A counterbalance cylinder swings on a loose shaft through two cast brackets. One end of the shaft has a retaining ring. The other end needs something that stops the shaft from sliding through.

1. Shaft: ground, tempered steel bar of 49.92 mm, whose end is flush with the bracket's outer face. It has a central reamed hole, 20 mm across and 27 mm deep.
2. Bracket: flat boss of 124 mm, with a 50 mm bore that is chamfered to 52 mm.
3. Load: the cylinder pulls across the shaft; allow 1 kN along it.
4. It is never taken off the shaft, and must not work loose over years of swinging.
5. Workshop air with oil mist and spray.
6. 400 a year.

Turning head and shaft from one piece would waste most of a thick bar, and the shaft is ready-ground stock. So the head is a separate turned piece with a stub that is pressed into the shaft's end.

The stub is 20.06 mm by 25 mm, 2 mm short of the hole's floor, so the head seats on the shaft's end face. The 0.06 mm of interference presses with about 260 MPa. With a friction of 0.12 that holds over 40 kN, far above the 1 kN asked, and no screw or pin can come loose. The shaft's bore is stretched with about 360 MPa, which is why both pieces are tempered steel, here 42CrMo4.

The head is 90 mm across and 22 mm thick, and bears on the boss well outside the 52 mm mouth of the bore. The stub is ground, and the head nickel-plated against rust.

The part in build123d (millimetres):

```python
"""Pivot head."""

import math
from functools import cache
from typing import NamedTuple
from build123d import *

X, Y, Z, ORIGIN = Vector(1, 0, 0), Vector(0, 1, 0), Vector(0, 0, 1), Vector(0, 0, 0)


class Holes(NamedTuple):
    """Like holes whose mouths open toward up. depth is the full diameter's, tap the thread's length, sink a counterbore (d, depth), fine a fine pitch."""
    name: str
    at: list
    up: Vector
    d: float
    depth: float
    tap: float = 0
    sink: tuple = None
    ream: bool = False
    fine: float = 0

    @property
    def pitch(self):
        return self.fine or PITCH[self.d]


class Round(NamedTuple):
    """A turned shape about z. outer and bore are (d, z) or (d, z, fillet) with z rising; each groove, and each relief in the bore, is (d, from, to)."""
    outer: list
    bore: list = ()
    chamfer: float = 0.5
    grooves: list = ()
    reliefs: list = ()


def on(at, up, turn=0):
    """The plane at a point, facing up, turned about up."""
    across = Y if abs(up.X) > 0.99 else (X - up * up.X).normalized()
    return Plane(Vector(at), across.rotate(Axis(ORIGIN, up), turn), up)


def steps(start, *lengths):
    """The (d, z) corners of a stepped diameter, from its start and each (d, end)."""
    starts = [start, *(end for _, end in lengths)]
    return [corner for (d, end), z in zip(lengths, starts) for corner in ((d, z), (d, end))]


PITCH = {3: 0.5, 4: 0.7, 5: 0.8, 6: 1, 8: 1.25, 10: 1.5, 12: 1.75, 16: 2, 20: 2.5, 24: 2}
DRILL_POINT = 118
STOCK = 3
TIGHT = 0.02
PIVOT_SHAFT_HOLES = Holes("head", [ORIGIN], -Z, 20, 27, ream=True)
PIVOT_HEAD = Round(steps(-22, (90, 0), (PIVOT_SHAFT_HOLES.d + 3 * TIGHT, 25)), chamfer=1)


def outline(plane, corners):
    """A polygon whose corners are (u, v) or (u, v, radius)."""
    turning = sum(a[0] * b[1] - a[1] * b[0] for a, b in zip(corners, [*corners[1:], corners[0]]))
    with BuildSketch(plane) as sketch:
        Polygon(*[c[:2] for c in corners][::1 if turning > 0 else -1], align=None)
        for u, v, radius in (c for c in corners if len(c) == 3):
            fillet(sketch.vertices().sort_by_distance((u, v, 0))[0], radius)
    return sketch.sketch


def spun(corners, plane=Plane.XY, mode=Mode.ADD):
    """Revolves a closed section of (d, z) or (d, z, fillet) corners about the plane's normal."""
    section = Plane(plane.origin, plane.x_dir, -plane.y_dir)
    revolve(outline(section, [(c[0] / 2, *c[1:]) for c in corners]), Axis(plane.origin, plane.z_dir), mode=mode)


def sleeve(bore, d, start, end, plane=Plane.XY, mode=Mode.ADD):
    spun([(bore, start), (d, start), (d, end), (bore, end)], plane, mode)


def contours(shape):
    """The outer and the inner contour of a turned shape, with its square outside corners chamfered."""
    def broken(corners, sense):
        path = [(corners[0][0] - sense * 99, corners[0][1]), *corners, (corners[-1][0] - sense * 99, corners[-1][1])]
        out = []
        for before, corner, after in zip(path, path[1:], path[2:]):
            here, a, b = (complex(p[0] / 2, p[1]) for p in (corner, before, after))
            a, b = (here - a) / abs(here - a), (b - here) / abs(b - here)
            square = (b / a).imag * sense > 0.999
            out += [(2 * p.real, p.imag) for p in (here - a * shape.chamfer, here + b * shape.chamfer)] if square else [corner]
        return out
    return broken(shape.outer, 1), broken(shape.bore, -1) if shape.bore else []


def grooved(*grooves):
    for d, start, end in grooves:
        sleeve(d, 2 * d, start, end, mode=Mode.SUBTRACT)


def turned(shape):
    outer, bore = contours(shape)
    spun([*outer, *reversed(bore or [(0, outer[0][1]), (0, outer[-1][1])])])
    grooved(*shape.grooves)
    for relief in shape.reliefs:
        sleeve(0, *relief, mode=Mode.SUBTRACT)


def drill_size(holes):
    return round((holes.d - holes.pitch) * 10 + 0.01) / 10 if holes.tap else round(2 * holes.d) / 2 - 0.25 if holes.ream else holes.d


def drill_depth(holes):
    return holes.depth + 0.5 * holes.ream


@cache
def hole_shape(holes):
    """One hole, with its mouth at the origin, down to the drill's point."""
    drill, depth = drill_size(holes), drill_depth(holes)
    widths = [holes.sink] if holes.sink else []
    widths += [(holes.d, holes.tap or holes.depth)] if drill != holes.d else []
    with BuildPart() as hole:
        spun([(0, STOCK), *steps(STOCK, *((d, -z) for d, z in widths), (drill, -depth)), (0, -depth - drill / 2 / math.tan(math.radians(DRILL_POINT / 2)))])
    return hole.part


def drilled(*groups):
    add([on(at, holes.up).location * hole_shape(holes._replace(name="", at=None, up=None)) for holes in groups for at in holes.at], mode=Mode.SUBTRACT)


def round_piece(shape, *holes):
    with BuildPart() as piece:
        turned(shape)
        if holes:
            drilled(*holes)
    return piece.part


result = round_piece(PIVOT_HEAD)
```
